A servo turns a robot's forearm through a steel shaft. This part joins the servo's horn to the shaft. Datum: the horn's flat face, with distances towards the shaft.

- Horn: 20 mm in diameter, 2.5 mm thick, with four M3 threads through it on a 14 mm circle.
- Shaft: 6 mm in diameter. It begins at 1 mm and has a flat, 2.5 mm from its axis, as far as 7 mm.
- A retaining clip on the shaft begins at 12.4 mm. The part and its screw heads must end before it.
- Side walls stand 41 mm apart, with the shaft in the middle.
- The servo is fitted last and has no guide but the horn, so horn and shaft must share one axis.
- Stall torque is 1.08 N m, both ways.
- 500 a year.

Horn and shaft are centred by two bores turned on one axis: a recess of 20.1 mm, 1 mm deep, for the horn, and a 6 mm bore for the shaft. Brass C360 turns and taps cleanly.

The body is 7.5 mm long from the horn's face. An M3 x 10 screw then ends flush with the back of the 2.5 mm horn and does not touch the servo. With 3 mm heads the stack ends at 10.5 mm, 1.9 mm before the clip. An outside diameter of 23 mm leaves a wall of 1.45 mm round the horn.

An M4 set screw at 4 mm bears on the middle of the shaft's flat. At stall the edge of its 2.5 mm tip sees 1.08 / 0.00125 = 860 N, against about 1,250 N when tightened to 1 N m. It comes in halfway between two horn screws and misses their holes by about 1.2 mm.

The model, in build123d:

```python
"""Roll coupling."""

from math import cos, radians, sin
from build123d import *

M3 = 3.4
EDGE = 0.3  # chamfer on turned pieces, and lead-in of seats
HORN_D = 20
HORN_PCD = 14
HORN_PILOT = HORN_D + 0.1  # a recess that centres the horn
SHAFT_D = 6
ROLL_HUB_D = 23
ROLL_HUB_L = 7.5
ROLL_HUB_LIP = 1
ROLL_HUB_SET = 4


def polar(r, angle, centre=(0, 0)):
    return centre[0] + r * cos(radians(angle)), centre[1] + r * sin(radians(angle))


def ring(d, count, start=0, centre=(0, 0)):
    return [polar(d / 2, start + k * 360 / count, centre) for k in range(count)]


def horn_holes(centre=(0, 0), start=45):
    return ring(HORN_PCD, 4, start, centre)


def turned(*profile):
    """Revolves (radius, z) corners about z, in the part being built."""
    with BuildSketch(Plane.XZ) as half:
        Polygon(*profile, align=None)
    revolve(half.sketch, Axis.Z)


def cross_hole(d, z, angle, start, end):
    """A hole across z, at an angle from x, between two radii."""
    with BuildSketch(Plane((*polar(start, angle), z), z_dir=(*polar(1, angle), 0))) as mouth:
        Circle(d / 2)
    extrude(mouth.sketch, end - start, mode=Mode.SUBTRACT)


def horn_bores(start, end, centre):
    """Four holes for a horn's screws, round a centre hole."""
    with BuildSketch(Plane.XY.offset(start)) as pattern:
        Circle(centre / 2)
        with Locations(*horn_holes()):
            Circle(M3 / 2)
    extrude(pattern.sketch, end - start, mode=Mode.SUBTRACT)


def recess(d, mouth, floor):
    """A bored seat with a lead-in, from z = mouth to z = floor."""
    lead = mouth + (EDGE if floor > mouth else -EDGE)
    with BuildSketch(Plane.XZ) as half:
        Polygon((0, mouth), (d / 2 + EDGE, mouth), (d / 2, lead), (d / 2, floor), (0, floor), align=None)
    revolve(half.sketch, Axis.Z, mode=Mode.SUBTRACT)


r = ROLL_HUB_D / 2
with BuildPart() as coupling:
    turned((0, -ROLL_HUB_LIP), (r - EDGE, -ROLL_HUB_LIP), (r, EDGE - ROLL_HUB_LIP), (r, ROLL_HUB_L - EDGE), (r - EDGE, ROLL_HUB_L), (0, ROLL_HUB_L))
    recess(HORN_PILOT, -ROLL_HUB_LIP, 0)
    recess(SHAFT_D, ROLL_HUB_L, 0)
    horn_bores(0, ROLL_HUB_L, SHAFT_D)
    cross_hole(4, ROLL_HUB_SET, 0, 0, r)

result = coupling.part
```
